We need the worm that turns, and without power holds, one swivel of a fire monitor. Its wheel is bronze, module 2.5, 50 teeth, throated for a right-hand worm of 31 mm pitch diameter, at 78 mm centres.

Measure along the worm from the wheel's middle, plus toward the drive. Thrust bearings 15 × 28 × 9 press on the shaft at -32 and +43, facing outward. Plain bushes of 15 mm bore lie from -61 to -41 and from +52 to +72. An end cap closes the tube at -62.1. The drive shaft brings a tongue 5.91 wide from +77 to +87. The worm goes in past the finished wheel, through a 38 mm bore.

The swivel needs 150 N·m, with peaks of 240, and turns at up to 2 rpm. The chamber is greased, but damp may get in. 600 a year.

Holding without power decides the thread. One start of 7.85 mm lead on a 31 mm pitch diameter gives 4.6°, which locks while friction stays above 0.076. The wheel then turns once for 50 turns of the worm.

At 240 N·m the wheel pushes with 240 / 0.0625 = 3.8 kN along the shaft. Two 22 mm collars pass this to the thrust bearings, one for each direction.

The material is 420 stainless: it resists damp and can be hardened. The shaft is turned and the thread chased, then it is hardened, its journals ground and its flanks polished to run on bronze.

The thread is 36 mm over its tips, so it passes the 38 mm bore. It is 58 mm long with sloped ends. The journals are 14.96 mm, for 0.04 mm of play in the bushes. A 6 mm slot, 10 deep, takes the tongue and leaves 1 mm free at its end, so the drive shaft can't push on the worm.

The model, in build123d:

```python
"""Worm shaft."""

import math
from collections import namedtuple
from build123d import *

RUNNING = 0.04
Gear = namedtuple("Gear", "module teeth starts centres width backlash helix", defaults=[0])
MAIN = Gear(2.5, 50, 1, 78, 22, 0.2)  # lead angle 4.6 degrees: it locks itself
PRESSURE_ANGLE = 20
WORM_HALF, WORM_COLLAR_D, WORM_COLLARS, WORM_ENDS = 29, 22, (-32, 43), (-60, 86)
SHAFT_D = 15
TONGUE_W = 6
TONGUE_L = 10
BELOW = (Align.CENTER, Align.CENTER, Align.MAX)


def segments(corners):
    """The lines and arcs (start, end, centre or None) round corners (r, z) or (r, z, "C1" for a chamfer, "R3" for a radius)."""
    spots, cuts = [Vector(*c[:2]) for c in corners], []
    for k, corner in enumerate(corners):
        here = spots[k]
        if len(corner) == 2:
            cuts.append((here, here, None))
            continue
        back, on = (spots[k - 1] - here).normalized(), (spots[(k + 1) % len(spots)] - here).normalized()
        size, half, arc = float(corner[2][1:]), math.acos(back.dot(on)) / 2, corner[2][0] == "R"
        leg = size / math.tan(half) if arc else size
        cuts.append((here + back * leg, here + on * leg, here + (back + on).normalized() * (size / math.sin(half)) if arc else None))
    path = [part for cut, after in zip(cuts, cuts[1:] + cuts[:1]) for part in (cut, (cut[1], after[0], None))]
    return [part for part in path if (part[0] - part[1]).length > 1e-6]


def section(corners, plane=Plane.XZ):
    with BuildSketch(plane) as sketch:
        with BuildLine():
            for start, end, centre in segments(corners):
                if centre is None:
                    Line(start, end)
                else:
                    ThreePointArc(start, centre + ((start + end) / 2 - centre).normalized() * (start - centre).length, end)
        make_face()
    return sketch.sketch


def wheel_d(gear):
    return gear.module * gear.teeth / math.cos(math.radians(gear.helix))


def worm_d(gear):
    return 2 * gear.centres - wheel_d(gear)


def worm_lead(gear):
    return math.pi * wheel_d(gear) / gear.teeth * gear.starts


def worm_groove(gear):
    """The groove's width at its root, its depth and its flank angle, in a plane through the axis."""
    flank = math.atan(math.tan(math.radians(PRESSURE_ANGLE)) / math.cos(math.radians(gear.helix)))
    return worm_lead(gear) / gear.starts / 2 - 2.5 * gear.module * math.tan(flank), 2.25 * gear.module, math.degrees(flank)


def worm_thread(gear, middle, half):
    """Cuts a right-hand worm; a groove lies on +x at its middle."""
    (tip, depth, flank), lead, root_r = worm_groove(gear), worm_lead(gear), worm_d(gear) / 2 - 1.25 * gear.module
    top_r, mouth = root_r + depth + 0.2, tip / 2 + (depth + 0.2) * math.tan(math.radians(flank))
    with BuildPart() as turn:
        with BuildLine() as path:
            Helix(lead, lead, root_r)
        sweep(section([(root_r, -tip / 2), (top_r, -mouth), (top_r, mouth), (root_r, tip / 2)]), path.wire(), is_frenet=True)
    turns = math.ceil((half + mouth) / lead)
    for start in range(gear.starts):
        for k in range(-turns, turns):
            with Locations(Location((0, 0, middle + k * lead), (0, 0, 360 * start / gear.starts))):
                add(turn.part, mode=Mode.SUBTRACT)


def worm_blank(gear, middle, half, shaft_d):
    """The corners of a worm before it is threaded, with sloped ends."""
    tip_r = worm_d(gear) / 2 + gear.module
    land = half - (tip_r - shaft_d / 2)
    return [(shaft_d / 2, middle - half, "R1"), (tip_r, middle - land), (tip_r, middle + land), (shaft_d / 2, middle + half, "R1")]


WORM_R = (SHAFT_D - RUNNING) / 2
WORM_SHAFT = [(0, WORM_ENDS[0]), (WORM_R, WORM_ENDS[0], "C0.8"), (WORM_R, WORM_COLLARS[0] - 5), (SHAFT_D / 2, WORM_COLLARS[0] - 4), (SHAFT_D / 2, WORM_COLLARS[0]), (WORM_COLLAR_D / 2, WORM_COLLARS[0]),
              *worm_blank(MAIN, 0, WORM_HALF, WORM_COLLAR_D), (WORM_COLLAR_D / 2, WORM_COLLARS[1]), (SHAFT_D / 2, WORM_COLLARS[1]), (SHAFT_D / 2, WORM_COLLARS[1] + 4), (WORM_R, WORM_COLLARS[1] + 5),
              (WORM_R, WORM_ENDS[1], "C0.8"), (0, WORM_ENDS[1])]

with BuildPart() as shaft:
    revolve(section(WORM_SHAFT), Axis.Z)
    worm_thread(MAIN, 0, WORM_HALF)
    with Locations((0, 0, WORM_ENDS[1])):  # slot for the drive shaft's tongue
        Box(TONGUE_W, 2 * SHAFT_D, TONGUE_L, align=BELOW, mode=Mode.SUBTRACT)

result = shaft.part
```
